Wind speed is read from four small magnets that pass a Hall latch. This part carries them on the cup rotor's shaft. Datum: the shaft's upper end, z up.

- Shaft: 2.99 mm, with a flat 1 mm from the axis from z = -6 to 0. Below the flat it is round. A clip 6 mm across ends at z = -6.9.
- Magnets: discs, 3 x 2 mm, magnetised through their thickness. The latch sits above, at 6 mm radius, under a board whose underside is at z = 2.9.
- An angle encoder on the axis, above the board, must not feel them.
- Fixed posts leave a radius of 9 mm free.
- Turns at up to 3,500 rpm, with little drag or mass.
- Damp salt air, -35 to +65 °C; 3,000 a year.

Each magnet weighs about 0.1 g, so at 3,500 rpm it pulls outward with less than 0.1 N. Plastic and adhesive are ample, and ASA is light and does not rust.

Four pockets lie evenly at 6 mm radius. With north and south up in turn, the latch gives two pulses a turn, and by symmetry the fields cancel on the axis, where the encoder reads. The pockets are 3.16 mm across and 2 mm deep, so the magnets lie flush with the top, close to the latch, with room for glue.

The disc is 16.8 mm across at its lower edge and 3.2 mm thick, which leaves 1.2 mm under the magnets. With draft its radius grows to 8.46 mm, still clear of the posts. A 7.5 mm hub below lengthens the bore to 6 mm.

The D-bore has 0.16 mm for adhesive and stops on the step where the shaft turns round. A plain two-plate mould makes it.

CAD program (FreeCAD, mm):

```python
"""Magnet carrier. Here z = 0 is the hub's lower end, 6 mm below the shaft's upper end; z up."""

import FreeCAD as App
import Part
from FreeCAD import Vector
from math import radians, sqrt, tan

DRAFT = 1
SHAFT_D = 2.99
FLAT_Y = -1
CUP_SHAFT = (-43, 4.5)
POLE_D, POLE_H, POLE_R, POLES = 3, 2, 6, 4
CARRIER_D, CARRIER_T, CARRIER_Z, BOND_PLAY = 16.8, 3.2, -1.5, 0.16
HUB_D = 7.5


def lean(height, degrees=DRAFT):
    return abs(height) * tan(radians(degrees))


def d_bar(d, start, end, flat):
    chord = sqrt((d / 2) ** 2 - flat ** 2)
    left = Vector(-chord, flat, start)
    right = Vector(chord, flat, start)
    wire = Part.Wire([
        Part.LineSegment(left, right).toShape(),
        Part.Arc(right, Vector(0, d / 2, start), left).toShape(),
    ])
    return Part.Face(wire).extrude(Vector(0, 0, end - start))


top = CUP_SHAFT[1] - CARRIER_Z
shoulder = top - CARRIER_T

hub = Part.makeCone(HUB_D / 2, HUB_D / 2 + lean(shoulder), shoulder)
plate = Part.makeCone(
    CARRIER_D / 2, CARRIER_D / 2 + lean(CARRIER_T), CARRIER_T, Vector(0, 0, shoulder)
)
carrier = hub.fuse(plate)

pole = Part.makeCylinder((POLE_D + BOND_PLAY) / 2, POLE_H, Vector(POLE_R, 0, top - POLE_H))
poles = [
    pole.rotated(Vector(0, 0, 0), Vector(0, 0, 1), i * 360 / POLES)
    for i in range(POLES)
]

result = carrier.cut(d_bar(SHAFT_D + BOND_PLAY, 0, top, FLAT_Y - BOND_PLAY / 2))
for pocket in poles:
    result = result.cut(pocket)

Part.show(result)
```
